A drone's battery rides on top of its plastic tank and is changed by hand every few minutes. Design what it sits on. x is sideways, y aft, from the battery's middle.

Four M4 inserts in the tank end 3 mm above its deck, at (±47, -110) and (±110, 95); as moulded they can be 0.7 mm out of place. The battery is 165 x 240 x 100 mm and 6 kg. It stands on edge rails, 30 mm wide, along its long sides, with its belly 5 mm higher, and it gets warm. Two 25 mm straps go round battery and tray at y = -85 and 60.

The hub's underside is 132 mm above the inserts, and the battery enters from behind. A landing presses with 180 N; flight must not let it slide. Wet, with pesticide. 200 a year.

A flat floor with turned-up edges does the job, cut by laser from 2 mm 5052 and bent, with no tool to buy. 5052 bends well and stands the wet.

Six upstands leave the battery 0.5 mm of play on each side: a guide 60 mm long and 16 high left and right, and two lips 10 high at front and rear. The battery is lifted about 9 mm over the rear lips and drops in; 30 mm is free above it.

The front screws lie between the battery's rails, where the 5 mm gap takes their heads. The rear ones sit in ears that reach 119 mm out, clear of the battery. The holes are 5.5 mm for M4, to take up the inserts' scatter.

At the straps the floor is as wide as the battery, so they pull straight, and they pass through the 3 mm gap below. Three slots of 100 x 36 mm let air reach the belly.

The part in build123d (millimetres):

```python
"""Battery tray. The battery is slid in over the rear lips and drops between the six upstands."""

from build123d import *

CLEAR = {3: 3.4, 4: 4.5, 5: 5.5, 6: 6.6}  # clearance holes
BATTERY_W = 165
BATTERY_L = 240
TRAY_T, TRAY_BEND, TRAY_PLAY, TRAY_Y, TRAY_EAR_Y, TRAY_EAR_W, TRAY_EAR_END = 2, 2, 0.5, -15, 95, 36, 119
TRAY_W, TRAY_L = (side + 2 * (TRAY_PLAY - TRAY_BEND) for side in (BATTERY_W, BATTERY_L))
TRAY_SCREWS = [(side * x, y) for side in (1, -1) for x, y in ((47, -110), (110, TRAY_EAR_Y))]  # by the deck's front and side shoulders, where the tank's walls carry it
GUIDE_Y, GUIDE_L, GUIDE_H, LIP_X, LIP_W, LIP_H = 12, 60, 16, 66, 24, 10
STRAP_W = 25
STRAP_Y = (-100, 45)
SUB = Mode.SUBTRACT
TRAY_UPSTANDS = [(Pos(side * TRAY_W / 2, GUIDE_Y) * Rot(0, 0, 90 - 90 * side), GUIDE_L, GUIDE_H) for side in (1, -1)]
TRAY_UPSTANDS += [(Pos(side * LIP_X, end * TRAY_L / 2) * Rot(0, 0, 90 * end), LIP_W, LIP_H) for end in (1, -1) for side in (1, -1)]


def tray_outline():
    """The floor with its two ears, as wide as the battery under the straps, and slotted to let it cool."""
    with BuildSketch() as tray:
        RectangleRounded(TRAY_W, TRAY_L, TRAY_T)
        with Locations((0, TRAY_EAR_Y)):
            RectangleRounded(2 * TRAY_EAR_END, TRAY_EAR_W, 8)
        with Locations(*[(0, y - TRAY_Y) for y in STRAP_Y]):
            Rectangle(BATTERY_W, STRAP_W + 2)
        with Locations((0, -47), (0, 1), (0, 49)):
            SlotOverall(100, 36, mode=SUB)
        with Locations(*TRAY_SCREWS):
            Circle(CLEAR[5] / 2, mode=SUB)
    return tray.sketch


def upstand(width, height):
    """A flange bent up from the tray's edge, toward +x."""
    with BuildPart() as flange:
        with BuildSketch(Plane.XZ) as section:
            with Locations((0, TRAY_T + TRAY_BEND)):
                Circle(TRAY_BEND + TRAY_T)
                Circle(TRAY_BEND, mode=SUB)
                Rectangle(10, 10, align=(Align.MIN, Align.MAX), mode=Mode.INTERSECT)
            with Locations((TRAY_BEND, TRAY_T + TRAY_BEND)):
                Rectangle(TRAY_T, height - TRAY_T - TRAY_BEND, align=(Align.MIN, Align.MIN))
        extrude(section.sketch, width / 2, both=True)
    return flange.part


with BuildPart() as tray:
    extrude(tray_outline(), TRAY_T)
    add([place * upstand(width, height) for place, width, height in TRAY_UPSTANDS])

result = tray.part
```
